Design the plate that joins six suction pads to their lifting gear on a wall climber, two a year, as light as is sensible. From its centre: pad stems of 14 mm, which rock 5 degrees, stand on a 330 mm circle every 60 degrees from -90, and each pulls up to 850 N. Two lift cylinders sit at x = ±85, each on four M8 at 30 x 100 mm (x by y). Two column guides sit at y = ±74, with 28 mm bores and four M6 at 46 x 22. A 40 mm rotary joint ends 72 mm behind the plate with the lifts drawn in, and its hose and lead are reached through the centre. Ten M5 cap screws, every 36 degrees from 0 on a 97 mm circle, are tightened through the plate. A cover takes four M5 at 126 x 52, and a valve terminal two M5 at x = ±72, y = -136.

Everything here bolts to flat faces, so a flat plate is right, and laser cutting gives its many holes at no tooling cost. The six M5 threads are drilled 4.2 mm and tapped afterwards, as so small a hole does not laser cleanly in 10 mm plate.

A 384 mm disc leaves 19.5 mm of metal outside the stem holes. For thickness, the worst pads are those at y = ±165. The column guides slide and bear none of the pull, which goes to the lift cylinders' screws at y = ±50, 115 mm further in. There 850 N makes 98 N m. In 10 mm plate, over a strip 95 mm wide, that is about 62 MPa, which 6061-T6 takes with little bending, about 0.8 mm.

The stem holes are 15 mm, so that the 14 mm stems can rock. The centre hole is 50 mm, to reach the rotary joint's hose and lead. Ten 12.5 mm holes let the heads of the M5 screws and their key through. Four 50 mm holes between the pads save weight; the two places on the terminal's side stay solid.

The model, in OpenSCAD:

```openscad
/* Middle carrier. */

$fn = 180;

SIDES = [-1, 1];
CLEAR_6 = 6.6;
CLEAR_8 = 9;

function both(size) = [for (s = SIDES) s * size];
function grid(xs, ys) = [for (x = xs, y = ys) [x, y]];
function polar(radius, angle) = radius * [cos(angle), sin(angle)];
function bolt_circle(diameter, count, start = 0) =
    [for (k = [0 : count - 1]) polar(diameter / 2, start + 360 * k / count)];

RING_INNER_BOLTS = bolt_circle(97, 10);
CARRIER_D = 384;
CARRIER_T = 10;
STEM_HOLE = 15;
MIDDLE_PADS = bolt_circle(330, 6, start = -90);
HUB_BORE = 50;
HUB_HOLE = 12.5;
HUB_COVER_SCREWS = grid(both(63), both(26));
LIFT_SCREWS = grid(both(50), both(15));
COLUMNS = grid([0], both(74));
COLUMN_BUSH_D = 28;
COLUMN_GUIDE_SCREWS = grid(both(23), both(11));
MIDDLE_LIFT_U = both(85);
MIDDLE_LIFT_SCREWS = [for (u = MIDDLE_LIFT_U, p = LIFT_SCREWS) [u + p.y, p.x]];
MIDDLE_TERMINAL_V = -122;
EJECTOR_PITCH = 16;

// Half the length of a terminal with that many ejectors.
function terminal_half(count) = 34 + count * EJECTOR_PITCH / 2;
function terminal_screws(count) = grid([14], both(terminal_half(count) - 10));

module holes(diameter, points) {
    for (p = points)
        translate(p) circle(d = diameter);
}

module column_holes(columns) {
    holes(COLUMN_BUSH_D, columns);
    for (at = columns)
        translate(at) holes(CLEAR_6, COLUMN_GUIDE_SCREWS);
}

linear_extrude(CARRIER_T)
    difference() {
        circle(d = CARRIER_D);
        circle(d = HUB_BORE);
        holes(HUB_HOLE, RING_INNER_BOLTS);
        column_holes(COLUMNS);
        holes(50, [for (k = [0 : 3]) polar(290 / 2, 60 * k)]);  // for lightness
        holes(STEM_HOLE, MIDDLE_PADS);
        holes(CLEAR_8, MIDDLE_LIFT_SCREWS);
        holes(5, HUB_COVER_SCREWS);
        holes(5, [for (p = terminal_screws(len(MIDDLE_PADS))) [p.y, MIDDLE_TERMINAL_V - p.x]]);
    }
```
